This case joins a robot's forearm to its tilting head and houses the gears between them. Measure forward from the joint face, and sideways from the forearm's axis.

- Joint (aside/up): M5 screws at 149/0, 149/±56 and 84/±56 mm; 5 mm dowels at 100/±53 mm.
- Two pinion shafts point forward, 110 mm aside, 20 mm above and below. Each has 12 × 32 × 10 mm bearings at the joint and 78 mm ahead.
- The tilt axis runs sideways, 152 mm ahead. Its 70 × 100 × 13 mm bearing spans 74 to 87 mm aside.
- Beyond it turn ring gears up to 98 mm across. One pinion's head reaches 120 mm aside, 34 to 49 mm behind the tilt axis.
- M4 screws hold three plates: a keeper over the pinions' bearings at the joint, at 95/0 and 125/0 mm; the tilt bearing's retainer, twelve on a 114 mm circle; the gear room's cover, eight on 116 mm. Grease plugs are M8 × 1.

The head carries 10 kg at 196 mm from the tilt axis; peak torque is 55 N m. Gears run in grease, outside are dust and splashing water (IP54). Keep it light. 400 a year.

Gear mesh depends on three bores in one body, so this is a single A356 sand casting with neck and ring cored, milled, tumbled and painted.

Each pinion's two bearings share one straight 32 mm bore, 88 mm deep, cut from the joint face. They line up without a second set-up. The tilt bearing sits 11 mm deep in a 126 mm ring, so 2 mm stands out for its retainer to centre on.

The gear room is 101 mm across and clears the larger ring gear by 1.5 mm. The 12.5 mm wall round it has space for the cover's M4 threads.

The cover's face slants 13°. A square face at the same depth, 118 mm on the tilt axis, would cut into the pinion's head at 120. The slant leaves about 6 mm over it and keeps the front slim.

One dowel enters a hole and the other a slot 1 mm longer than wide, so their spacing need not match exactly. A drilled way brings grease to the meshes.

CAD program (CadQuery, mm):

```python
"""Wrist case. x runs forward along the forearm's axis and is 409 at the joint face; aside is -y, and up is z."""

import math
import cadquery as cq

X, Y, Z = cq.Vector(1, 0, 0), cq.Vector(0, 1, 0), cq.Vector(0, 0, 1)
FOREARM = 561
DRAFT = 1.1
SLOPE = math.tan(math.radians(DRAFT))
LEAD_IN, SMALL_LEAD_IN = 0.5, 0.3
NIP = 0.2  # the tilt bearing holds its retainer this much off the ring, so that the screws clamp the bearing
DOWEL_SLOT = 1  # of two dowels, one enters a reamed hole and the other a slot, this much longer than wide along their line
PLUG = 8  # DIN 906 M8 x 1
PITCH = {3: 0.5, 4: 0.7, 5: 0.8, 6: 1, 8: 1.25, 10: 1.5}
TAP_DRILL = {3: 2.5, 4: 3.3, 5: 4.2, 6: 5, 8: 6.8, 10: 8.5}
CLEARANCE = {3: 3.4, 4: 4.5, 5: 5.5, 6: 6.6, 8: 9, 10: 11}
DRILL_TIP = 140
RECESS_W = 2
RECESS_DEPTH = 1.2
GREASE_WAY = 5
BEARING_7201 = (12, 32, 10)
ROLLER_OD = 100
ROLLER_SHOULDER = 90
HYPOID_OFFSET = 20
RETAINER_CIRCLE = 114
CASE_JOINT, CASE_OUTER, CASE_INNER, CASE_HALF = 409, -155, -78, 61
CASE_SCREWS = [(-149, -56), (-149, 0), (-149, 56), (-84, -56), (-84, 56)]  # y, z
CASE_DOWELS, CASE_DOWEL, CASE_DOWEL_DEPTH = [(-100, -53), (-100, 53)], 5, 10
PINION_Y = -110
FRONT_BEARING_X = 487
KEEPER_SPAN = 30
PINION_WAY = 26
NECK_FROM, NECK_HALF, NECK_INNER, NECK_OUTER, NECK_CHAMFER = 431, 49, -87, -148, 11
WRIST_R, WRIST_INNER = 63, -76
WRIST_FACE = -118
WRIST_SLANT = 13
WRIST_COVER_CIRCLE = 116
WRIST_ROOM, WRIST_ROOM_Y = 101, -90
WRIST_INLET_X, WRIST_OUTLET, WRIST_WAY = 450, (-103, 67), (-102, 6)  # of the grease; y and angle of its outlet, and of its way from the neck to the gears
J5_BEARING_Y = -87


def on(at, out):
    """The plane through a point whose normal is out."""
    across = Y if abs(out.x) > 0.8 else X
    return cq.Plane(origin=at, xDir=across - out * across.dot(out), normal=out)


def heading(angle):
    """The level direction at an angle from x."""
    return cq.Vector(math.cos(math.radians(angle)), math.sin(math.radians(angle)), 0)


def spots_at(centre, axis, diameter, angles):
    plane = on(centre, axis)
    return [plane.toWorldCoords((heading(a) * (diameter / 2)).toTuple()) for a in angles]


def bolt_circle(centre, axis, diameter, count):
    return spots_at(centre, axis, diameter, [360 * k / count for k in range(count)])


def revolved(points):
    """A solid of revolution about z through (radius, z)."""
    return cq.Workplane("XZ").polyline(points).close().revolve(360, (0, 0, 0), (0, 1, 0))


def placed(points, spots, out):
    """The solid of revolution at every spot, with its z along out."""
    tool = revolved(points).val()
    return cq.Workplane().newObject([tool.moved(cq.Location(on(spot, out))) for spot in spots])


def tip(d):
    return d / 2 / math.tan(math.radians(DRILL_TIP / 2))


def tapped(spots, out, size, depth):
    d, drilled_depth = TAP_DRILL[size], depth + round(3 * PITCH[size], 1)
    return placed(
        [(0, 1), (size / 2, 1), (size / 2, -depth), (d / 2, -depth), (d / 2, -drilled_depth), (0, -drilled_depth - tip(d))],
        spots, out,
    )


def drilled(spots, out, d, depth, through=True):
    point = 0 if through else tip(d)
    return placed([(0, 1), (d / 2, 1), (d / 2, -depth), (0, -depth - point)], spots, out)


def seat(at, out, steps, recess=0):
    r = steps[0][0] / 2
    if recess:
        z = -recess - SMALL_LEAD_IN
        points = [(0, 0.5), (r + RECESS_W, 0.5), (r + RECESS_W, -recess), (r + SMALL_LEAD_IN, -recess)]
    else:
        z = -LEAD_IN
        points = [(0, 0.5), (r + LEAD_IN + 0.5, 0.5)]
    for d, depth in steps:
        points += [(d / 2, z), (d / 2, -depth)]
        z = -depth
    return placed([*points, (0, z)], [at], out)


def rod(at, out, d, length):
    """A cylinder from a point along out."""
    return cq.Workplane(on(at, out)).circle(d / 2).extrude(length)


def block(xs, ys, zs):
    size = [abs(b - a) for a, b in (xs, ys, zs)]
    return cq.Workplane("XY").box(*size, centered=False).translate((min(xs), min(ys), min(zs)))


WRIST_PINIONS = [cq.Vector(CASE_JOINT, PINION_Y, s * HYPOID_OFFSET) for s in (1, -1)]
J5_AXIS = cq.Vector(FOREARM, 0, 0)
WRIST_COVER_SEAT = on(J5_AXIS + Y * WRIST_FACE, heading(WRIST_SLANT - 90))
WRIST_SEATS = [
    # J5 bearing
    seat(J5_AXIS + Y * WRIST_INNER, Y, [(ROLLER_OD, WRIST_INNER - J5_BEARING_Y), (ROLLER_SHOULDER, WRIST_INNER - WRIST_ROOM_Y)], RECESS_DEPTH - NIP),
    # pinion bearings
    *(seat(at, -X, [(BEARING_7201[1], FRONT_BEARING_X + BEARING_7201[2] - CASE_JOINT), (PINION_WAY, 114)]) for at in WRIST_PINIONS),
]
CASE_SCREW_HOLES = drilled([(CASE_JOINT, y, z) for y, z in CASE_SCREWS], -X, CLEARANCE[5], NECK_FROM - CASE_JOINT)
CASE_LAND, CASE_NOTCH, CASE_NOTCH_FLOOR = NECK_HALF + 1, (26, 16, 3.5), CASE_OUTER + 11  # milled seats for the screw heads
KEEPER_TAPS = tapped([(CASE_JOINT, PINION_Y + s * KEEPER_SPAN / 2, 0) for s in (-1, 1)], -X, 4, 9)
RETAINER_TAPS = tapped(bolt_circle(J5_AXIS + Y * WRIST_INNER, -Y, RETAINER_CIRCLE, 12), Y, 4, 9)
WRIST_COVER_TAPS = tapped(bolt_circle(WRIST_COVER_SEAT.origin, WRIST_COVER_SEAT.zDir, WRIST_COVER_CIRCLE, 8), WRIST_COVER_SEAT.zDir, 4, 10)

# grease goes in at the neck, and the old grease leaves at the ring
OUTLET_CENTRE = J5_AXIS + Y * WRIST_OUTLET[0]
OUTLET_SPOT = spots_at(OUTLET_CENTRE, -Y, 2 * WRIST_R, [WRIST_OUTLET[1]])[0]
WRIST_PORTS = [
    drilled([(WRIST_INLET_X, NECK_INNER, 0)], Y, PLUG, 8),
    drilled([OUTLET_SPOT], (OUTLET_SPOT - OUTLET_CENTRE).normalized(), PLUG, 13),
]
WRIST_GREASE_WAY = drilled([(FOREARM - WRIST_ROOM / 2, WRIST_WAY[0], 0)], heading(-WRIST_WAY[1]), GREASE_WAY, 37)
CASE_DOWEL_HOLE = drilled([(CASE_JOINT, *CASE_DOWELS[0])], -X, CASE_DOWEL, CASE_DOWEL_DEPTH, through=False)  # reamed
WRIST_HOLES = [*WRIST_PORTS, WRIST_GREASE_WAY, CASE_SCREW_HOLES, KEEPER_TAPS, RETAINER_TAPS, WRIST_COVER_TAPS, CASE_DOWEL_HOLE]
CASE_SLOT = (
    cq.Workplane(cq.Plane(origin=(CASE_JOINT, *CASE_DOWELS[1]), xDir=Z, normal=-X))
    .slot2D(DOWEL_SLOT + CASE_DOWEL, CASE_DOWEL)
    .extrude(-(CASE_DOWEL_DEPTH - 1))
)


def neck_section(outer):
    lean = NECK_HALF * SLOPE
    half = [(NECK_INNER - lean, NECK_HALF - 4), (NECK_INNER - 5, NECK_HALF), (outer + NECK_CHAMFER, NECK_HALF), (outer + lean, NECK_HALF - NECK_CHAMFER)]
    return [(NECK_INNER, 0), *half, (outer, 0), *[(y, -z) for y, z in half[::-1]]]


def wrist_skin():
    start, end = NECK_FROM - 3, FOREARM - 30
    neck = (  # the neck narrows toward the cover
        cq.Workplane("YZ", origin=(start, 0, 0))
        .polyline(neck_section(NECK_OUTER - 1)).close()
        .workplane(offset=end - start)
        .polyline(neck_section(NECK_OUTER + 24)).close()
        .loft(ruled=True)
    )
    flange = (
        cq.Workplane("XY")
        .polyline([(CASE_JOINT - 8, CASE_OUTER), (NECK_FROM + 2, CASE_OUTER), (NECK_FROM + 2, CASE_INNER), (CASE_JOINT - 8, CASE_INNER)])
        .close()
        .extrude(CASE_HALF, both=True, taper=DRAFT)
    )
    return (
        neck
        .union(rod(J5_AXIS + Y * WRIST_INNER, -Y, 2 * WRIST_R, 66))
        .cut(rod(WRIST_COVER_SEAT.origin, WRIST_COVER_SEAT.zDir, 2 * WRIST_R + 10, 40))
        .union(flange)
        .cut(block((CASE_JOINT - 20, CASE_JOINT), (CASE_OUTER - 5, CASE_INNER + 5), (-70, 70)))
    )


def wrist_room():
    """The grease room in the neck"""
    return block((NECK_FROM, FRONT_BEARING_X - 8), (PINION_Y - 17, PINION_Y + 16), (8 - NECK_HALF, NECK_HALF - 8)).edges().fillet(9)


def case_notch():
    length, width, radius = CASE_NOTCH
    return (
        cq.Workplane("XZ", origin=(NECK_FROM + length / 2, CASE_NOTCH_FLOOR, 0))
        .rect(length, width)
        .extrude(15)
        .edges("|Y")
        .fillet(radius)
    )


case = (
    wrist_skin()
    .cut(wrist_room())
    .cut(rod(J5_AXIS + Y * WRIST_ROOM_Y, -Y, WRIST_ROOM, 50))
)
for s in (-1, 1):
    case = case.cut(block((NECK_FROM, NECK_FROM + 10), (CASE_OUTER - 1, CASE_INNER + 1), (s * CASE_LAND, s * 70)))
case = case.cut(case_notch())
for tool in [*WRIST_SEATS, *WRIST_HOLES, CASE_SLOT]:
    case = case.cut(tool)

result = case
```
